A wafer cassette elevator turns on a swing plate, which a solenoid pin locks. This part shows an optical sensor that the pin is up. Sizes are from the pin's axis and its 8 mm shoulder, with the pin down.

- The pin's M4 stud passes through the part into the solenoid's plunger, 7 mm across. Both rise 6 mm; the solenoid pulls 2.5 N.
- A guide with an 11 mm bore surrounds the shoulder. Its front window is 9 mm wide, with 2 mm corner radii, and runs from 1 mm below the shoulder to 12 mm above.
- The swing plate lies 12 to 21.5 mm up. Its slot, 12 mm across and 3.4 mm front to back, is centred 19 mm in front.
- Above the slot is the sensor's gap, 5 mm front to back, with its beam 37.4 mm up. It must be clear with the pin down and cut with it up.
- Cleanroom air, isopropanol wiping.
- 200 a year.

The flag has to leave a narrow guide, pass a plate and reach a beam 37 mm up, so I make it an L of 0.76 mm stainless 304, laser cut and bent once. Stainless bears the wiping without a coating.

- The upright leg stands 19 mm from the hole, in line with slot and sensor. It has 1.3 mm on each face in the slot, whose ends keep the flag from turning far.
- The leg is 32.5 mm high. Its edge lies 4.9 mm below the beam with the pin down, and 1.1 mm above it after the 6 mm lift.
- The strip is 8 mm wide, which leaves at least 0.2 mm each side between the window's rounded corners.
- The heel's corners have a 3 mm radius. Square ones would reach 5.7 mm from the axis and foul the guide's 5.5 mm bore radius; rounded they reach 4.4 mm.
- The 4.2 mm hole takes the M4 stud, and pin and plunger clamp the sheet.

It weighs under 3 g, about 0.03 N of the solenoid's 2.5 N.

The part in CadQuery (millimetres):

```python
"""Lock flag."""

import cadquery as cq

SHEET_THIN = 0.76
VANE_W = 8
LOCK_FLAG_REACH, LOCK_FLAG_H, LOCK_FLAG_HEEL, LOCK_FLAG_HOLE = 19, 32.5, 4, 4.2

outside, inside = -LOCK_FLAG_REACH - SHEET_THIN / 2, -LOCK_FLAG_REACH + SHEET_THIN / 2

flag = (
    cq.Workplane("YZ")
    .polyline([
        (outside, 0),
        (LOCK_FLAG_HEEL, 0),
        (LOCK_FLAG_HEEL, SHEET_THIN),
        (inside, SHEET_THIN),
        (inside, LOCK_FLAG_H),
        (outside, LOCK_FLAG_H),
    ])
    .close()
    .extrude(VANE_W / 2, both=True)
)

# Rounds a corner of sheet to an inside radius of one thickness.
flag = flag.edges(cq.selectors.NearestToPointSelector((0, inside, SHEET_THIN))).fillet(SHEET_THIN)
flag = flag.edges(cq.selectors.NearestToPointSelector((0, outside, 0))).fillet(2 * SHEET_THIN)

flag = flag.edges("|Z and >Y").fillet(LOCK_FLAG_HEEL - 1)
flag = flag.cut(cq.Workplane("XY").circle(LOCK_FLAG_HOLE / 2).extrude(SHEET_THIN))

result = flag
```
